This is the fixed part of the tailplane on a foam survey aeroplane. A separate lower skin closes it from the chord plane down, out to 224 mm each side of the centre. Design the upper shell.

Datum: leading edge at the centre, on the chord plane; x to the left, y aft, z up.
- The fin's saddle is flat at z = −8, with M3 threads at y = 29 and 89. A servo plug comes up at y = 48, with slack lead to store.
- A 4 mm carbon tube, 300 mm long, lies across at y = 104, z = 0.
- The servo fills x = 23 to 45, y = 61 to 84, from z = 2.7 down.
- The elevator is 456 mm long and 10.5 mm thick, hinged at y = 142.

It must come off for transport. The download is 10 N. Area with the elevator: at least 0.07 m², within 600 mm of span. We need 5,000 a year.

The tail sits far behind the balance point, so every gram here counts. The shell is moulded in bead foam and cored from below, with a 3.5 mm skin over two rows of cells, one on each side of the carbon tube.

The nose and both tips belong to this shell, so the glue line stays on the underside. The span is 532 mm and the centre chord about 184 mm with the elevator, which gives 0.083 m².

Two screws hold it down. Foam would creep under them, so each hole is made 5.2 to 5.5 mm wide for a 5 mm nylon spacer. A 9.6 mm counterbore above it seats a large washer at z = 6. The foam stays solid round both.

A smooth bulge along the centre, which rises 13.5 mm above the chord plane, makes room for a well 36 mm wide. The servo's spare lead is looped there, so the tailplane can be lifted before it is unplugged. A groove takes the lead on to the servo's pocket.

The model, in build123d:

```python
"""Stabiliser."""

import math
from functools import cache
from typing import NamedTuple
from build123d import *

FOAM_DRAFT = 2
GLUE = 0.1  # room for glue round what is let into the foam
WING_SKIN = 3.5
TAIL_SKIN = 3.1
WEB = 3.6
LAND = 4
EDGE = 3  # trailing edges
BOOM_Z = 52
FIN_AT = (0, 712, BOOM_Z)
TAIL_SLOPE = 0.085
SADDLE_SCREWS = (137, 197)
SADDLE_LEAD = 156
STAB_AT = (0, 820, 281)
STAB_CHORD, ELEVATOR_CHORD, ELEVATOR_LONG = 186, 44, 456
STAB_ROWS = [(0, 2, STAB_CHORD, 8.5), (232, 46, STAB_CHORD, 7)]
STAB_TIP_ROWS = [STAB_ROWS[-1], (244, 56, STAB_CHORD, 6.5), (254, 76, STAB_CHORD, 5.5), (262, 110, STAB_CHORD - 1, 4), (266, 160, STAB_CHORD - 3, 2)]
BULLET_ROWS = [(-1, 4, 2), (3, 12, 6.5), (16, 20, 11), (45, 23, 13.5), (85, 20, 12), (122, 10, 4)]  # y, half width, half height
STAB_SEAT = -8
STAB_SPAR_D = 4
STAB_SPAR_LONG = 300
STAB_SPAR_Y = 104
STAB_RIBS, STAB_SHELL, STAB_CELL_NOSE = (27, 67, 146, 222), 224, 11
STAB_SCREW_SEAT, STAB_WASHER, STAB_SPACER_D = 6, (9, 3.2, 0.8), 5
STAB_GROOVE = [(-6, -8), (6, -8), (6, 3), (25, 14), (25, 22), (19, 22), (-6, 12)]  # from the plug to the servo
STAB_WELL, STAB_WELL_DOME = (36, 38, 80, 4.3), 9  # wide, from y, to y, half height: room for the slack of the servo's lead
ELEVATOR_HORN_X = 56
SERVO_BODY, SERVO_CAP, SERVO_LUGS = (22, 23, 12), 4, (2, 32)  # a 12 g servo of the 23 x 12 class
ARM = 14
ARM_STAND = 4
HINGE_GAP = 1
END_GAP = 1.5
HORN_Y = 17
HORN_HOLE = (-14, -12)
Z_STEP = 6.4
LINK = 68


def tan(degrees):
    return math.tan(math.radians(degrees))


def both_sides(half):
    """A closed outline from its half at +x."""
    return [*half, *((-x, y) for x, y in reversed(half))]


def box_points(u0, u1, v0, v1):
    return [(u0, v0), (u1, v0), (u1, v1), (u0, v1)]


def prism(plane, points, depth, draft=0, radius=0):
    """An outline on a plane, drawn out along its normal with draft."""
    corners = [Vector(p) for p in points]
    if sum(a.cross(b).Z for a, b in zip(corners, corners[1:] + corners[:1])) < 0:
        corners.reverse()
    face = Face(Wire.make_polygon(corners))
    if radius:
        face = face.fillet_2d(radius, face.vertices())
    way = Vector(0, 0, depth)
    return plane.location * (Solid.extrude_taper(face, way, draft) if draft else Solid.extrude(face, way))


def plug(plane, diameter, depth, draft=FOAM_DRAFT):
    """A round peg or pocket with draft."""
    return Solid.make_cone(diameter / 2, diameter / 2 - depth * tan(draft), depth, plane)


def cells(skin, plane, outlines, wall):
    """Hollows drawn out from a plane with draft, that end one wall short of the skin and a little more at its nose."""
    inner = skin.translate(plane.z_dir * -wall + Vector(0, 1.2, 0))
    return [inner.intersect(prism(plane, outline, 40, FOAM_DRAFT, 3))[0] for outline in outlines]


def along_line(points, x):
    """The second value at x, on straight lines through the points."""
    (x0, y0, *_), (x1, y1, *_) = next((a, b) for a, b in zip(points, points[1:]) if x <= b[0])
    return y0 + (y1 - y0) * (x - x0) / (x1 - x0)


def across(x, y, z, way=1):
    return Plane((x, y, z), x_dir=(0, 1, 0), z_dir=(way, 0, 0))


def eased(rows, count):
    """Rows at even steps, on curves through the given ones that never overshoot."""
    steps = [math.hypot(b[0] - a[0], max(abs(v - u) for u, v in zip(a[1:4], b[1:4]))) for a, b in zip(rows, rows[1:])]
    rates = [[(v - u) / h for u, v in zip(a, b)] for a, b, h in zip(rows, rows[1:], steps)]
    slopes = [rates[0], *([2 * p * q / (p + q) if p * q > 0 else 0 for p, q in zip(a, b)] for a, b in zip(rates, rates[1:])), rates[-1]]
    out = []
    for i in range(count):
        s, k = i * sum(steps) / (count - 1), 0
        while k < len(steps) - 1 and s > steps[k]:
            s, k = s - steps[k], k + 1
        t, h = s / steps[k], steps[k]
        out.append([(1 + 2 * t) * (1 - t) ** 2 * a + t * (1 - t) ** 2 * h * p + t * t * (3 - 2 * t) * b + t * t * (t - 1) * h * q for a, b, p, q in zip(rows[k], rows[k + 1], slopes[k], slopes[k + 1])])
    return out


def tail_section(plane, front, knee, rear, half, rear_half, slope=TAIL_SLOPE):
    """A symmetric section along the plane's y, flat from the knee aft."""
    run, knee_half = knee - front, rear_half + (rear - knee) * slope
    heel = knee_half + 0.35 * run * slope
    crown = (half - 0.06 * knee_half - 0.25 * heel - 0.25 * 0.75 * half) / 0.375
    side = [(0, front), (0.75 * half, front), (crown, front + 0.28 * run), (heel, knee - 0.35 * run), (knee_half, knee)]
    curves = [Edge.make_bezier(*(Vector(way * u, v) for u, v in side[::way])) for way in (1, -1)]
    flats = Wire.make_polygon([(knee_half, knee), (rear_half, rear), (-rear_half, rear), (-knee_half, knee)], close=False).edges()
    return plane.location * Wire([curves[0], *flats, curves[1]])


def fairing(rows, count):
    """A body of elliptic sections along y, their seam turned to the upper side."""
    wires = []
    for y, half, high in eased(rows, count):
        ring = [(half * math.sin(k * math.pi / 8 + 0.2), y, high * math.cos(k * math.pi / 8 + 0.2)) for k in range(16)]
        wires.append(Wire([Edge.make_spline(ring, periodic=True, parameters=list(range(17)))]))
    return Solid.make_loft(wires)


def stab_section(x, front, rear, half):
    slope = TAIL_SLOPE * min((half - EDGE / 2) / (STAB_ROWS[-1][3] - EDGE / 2), 1)
    knee = rear - min(ELEVATOR_CHORD + 12, 0.42 * (rear - front))
    return tail_section(Plane((x, 0, 0), x_dir=(0, 0, -1), z_dir=(1, 0, 0)), front, knee, rear, half, EDGE / 2, slope)


@cache
def stab_skin():
    root, end = STAB_ROWS
    middle = Solid.make_loft([stab_section(-end[0], *end[1:]), stab_section(*root), stab_section(*end)], ruled=True)
    tip = Solid.make_loft([stab_section(*row) for row in STAB_TIP_ROWS])
    return middle.fuse(tip, tip.mirror(Plane.YZ), fairing(BULLET_ROWS, 16))


class Control(NamedTuple):
    """A control surface with its servo. The frame's x is the hinge line, y points aft, and the horn hangs toward -z."""

    datum: tuple
    frame: Plane
    hand: int  # the servo's case lies toward -x (1) or +x (-1)
    thick: float  # at the hinge
    top: float  # slopes of the taped side and of the horn's side
    bottom: float
    servo_z: float
    lean: float = tan(FOAM_DRAFT)  # of the fixed side's rear face

    @property
    def place(self):
        return Pos(self.datum) * self.frame.location

    @property
    def horn(self):
        return Pos(0, HORN_Y, HORN_Y * self.bottom - self.thick) * Rot(math.degrees(math.atan(self.bottom)), 0, 0)

    @property
    def pin(self):
        return (self.horn * Pos(0, *HORN_HOLE)).position

    @property
    def eye(self):
        z = self.servo_z - ARM
        return Vector(0, self.pin.Y - math.sqrt(LINK**2 - (self.pin.Z - z) ** 2), z)

    @property
    def axle(self):
        return Pos(-self.hand * Z_STEP / 2, self.eye.Y, self.servo_z)

    @property
    def servo(self):
        return self.axle * Rot(0, 90 - 90 * self.hand, 0)

    @property
    def arm(self):
        return self.axle * Rot(0, 0, 90 - 90 * self.hand)

    @property
    def rod(self):
        rise = math.degrees(math.asin((self.pin.Z - self.eye.Z) / LINK))
        return Pos(self.eye) * Rot(rise, 0, 0) * Rot(0, 90 - 90 * self.hand, 0)

    @property
    def tape(self):
        return Rot(-math.degrees(math.atan(self.top)), 0, 0)


ELEVATOR_THICK = EDGE + 2 * ELEVATOR_CHORD * TAIL_SLOPE
ELEVATOR = Control(STAB_AT, Plane((ELEVATOR_HORN_X, STAB_CHORD - ELEVATOR_CHORD, ELEVATOR_THICK / 2)), 1, ELEVATOR_THICK, TAIL_SLOPE, TAIL_SLOPE, -8.5)
SERVO_TOP = -ARM_STAND - SERVO_CAP
SERVO_FOOT = SERVO_TOP - SERVO_BODY[0]
SERVO_REAR = SERVO_BODY[2] / 2
SERVO_FRONT = SERVO_REAR - SERVO_BODY[1]
SERVO_LUG_X = SERVO_TOP - 5


def servo_pocket(control, extra=0):
    """Room for the case, its lugs and the swing of the arm."""
    ear, swing, room = (SERVO_LUGS[1] - SERVO_BODY[1]) / 2, 13, 0.2 + extra
    lug = (SERVO_LUG_X - SERVO_LUGS[0] - 1 - room, SERVO_LUG_X + 1 + room)
    half = lambda y, way: [(SERVO_FOOT - room, y + way * room), (lug[0], y + way * room), (lug[0], y + way * (ear + room)), (lug[1], y + way * (ear + room)), (lug[1], y + way * room), (SERVO_TOP + 2 - extra, y + way * room)]
    rear, front = half(SERVO_REAR, 1), half(SERVO_FRONT, -1)
    arm = [(rear[-1][0], swing + extra), (6 + extra, swing + extra), (6 + extra, SERVO_FRONT - room)]
    outline = [(control.hand * x, -y) for x, y in rear + arm + front[-2::-1]]
    floor = Plane((0, 0, SERVO_BODY[2] / 2 + extra), x_dir=(1, 0, 0), z_dir=(0, 0, -1))
    return control.frame.location * control.axle * prism(floor, outline, 18, -FOAM_DRAFT)


def surface_gap(control, x0, x1):
    """The cut-out for a control surface, with the fixed side's draft."""
    return control.frame.location * prism(Plane((0, 0, 3), x_dir=(1, 0, 0), z_dir=(0, 0, -1)), box_points(x0 - END_GAP, x1 + END_GAP, -70, HINGE_GAP / 2 - 3 * tan(FOAM_DRAFT)), 20, -FOAM_DRAFT)


STAB_SCREWS = [y + FIN_AT[1] - STAB_AT[1] for y in SADDLE_SCREWS]
STAB_LEAD_Y = SADDLE_LEAD + FIN_AT[1] - STAB_AT[1]


@cache
def stab_cells():
    """Two rows, before and behind the spar; the screws and the servo keep solid foam round them."""
    front, rear = STAB_SPAR_Y - STAB_SPAR_D / 2 - WEB, STAB_SPAR_Y + STAB_SPAR_D / 2 + WEB
    hinge = STAB_CHORD - ELEVATOR_CHORD - LAND - HINGE_GAP
    middle = STAB_RIBS[0] - WEB / 2
    outlines = [box_points(-middle, middle, rear, hinge)]
    for side in (1, -1):
        for left, right in zip(STAB_RIBS, STAB_RIBS[1:]):
            x0, x1 = left + WEB / 2, right - WEB / 2
            end = STAB_LEAD_Y + 4 if left < side * ELEVATOR_HORN_X < right else front
            outlines.append([*((side * x, along_line(STAB_ROWS, x) + STAB_CELL_NOSE) for x in (x0, x1)), (side * x1, end), (side * x0, end)])
            outlines.append(box_points(side * x0, side * x1, rear, hinge))
    above, below = (cells(stab_skin(), Plane.XY, outlines, wall) for wall in (WING_SKIN, TAIL_SKIN))
    hollows = [upper.fuse(lower.mirror(Plane.XY)) for upper, lower in zip(above, below)]
    wide, start, end, high = STAB_WELL
    upper, lower = (prism(Plane.XY, box_points(-wide / 2, wide / 2, start, end), way * high, FOAM_DRAFT, 3) for way in (1, -1))
    dome = prism(Plane.XY, box_points(-7, 7, start + 4, end - 12), STAB_WELL_DOME, 10, 3)
    return [*hollows, upper.fuse(lower, dome), Solid.make_cylinder(STAB_SPAR_D / 2 + GLUE, STAB_SPAR_LONG + 2, across(-STAB_SPAR_LONG / 2 - 1, STAB_SPAR_Y, 0))]


def stab_openings():
    """All that opens to the underside."""
    return [
        surface_gap(ELEVATOR, -ELEVATOR_LONG / 2 - ELEVATOR_HORN_X, ELEVATOR_LONG / 2 - ELEVATOR_HORN_X),
        servo_pocket(ELEVATOR),
        prism(Plane((0, 0, 2), x_dir=(1, 0, 0), z_dir=(0, 0, -1)), [(x, -STAB_LEAD_Y - y) for x, y in STAB_GROOVE], 14, -FOAM_DRAFT),
        *(plug(Plane((0, y, STAB_SEAT - 1)), STAB_SPACER_D + 1, STAB_SCREW_SEAT - STAB_SEAT + 1, 1.5) for y in STAB_SCREWS),
    ]


def stab_shell_room(gap):
    """The cover reaches from the chord plane down; the nose and the tips stay with the upper shell."""
    front = [(x, gap - along_line(STAB_ROWS, x) - STAB_CELL_NOSE + LAND) for x in (STAB_RIBS[0], STAB_SHELL + gap)]
    return prism(Plane(Rot(180, 0, 0)), both_sides([*front, (STAB_SHELL + gap, -STAB_CHORD - 40)]), 50, -FOAM_DRAFT)


@cache
def stab_core():
    with BuildPart() as part:
        add(stab_skin())
        add(prism(Plane.XY.offset(STAB_SEAT), box_points(-24, 24, -10, 130), -10), mode=Mode.SUBTRACT)
        add([plug(Plane((0, y, STAB_SCREW_SEAT)), STAB_WASHER[0] + 0.6, 12, -FOAM_DRAFT) for y in STAB_SCREWS], mode=Mode.SUBTRACT)
        for hollow in stab_openings() + stab_cells():
            add(hollow, mode=Mode.SUBTRACT)
    return part.part


with BuildPart() as part:
    add(stab_core())
    add(stab_shell_room(GLUE), mode=Mode.SUBTRACT)

result = part.part
```
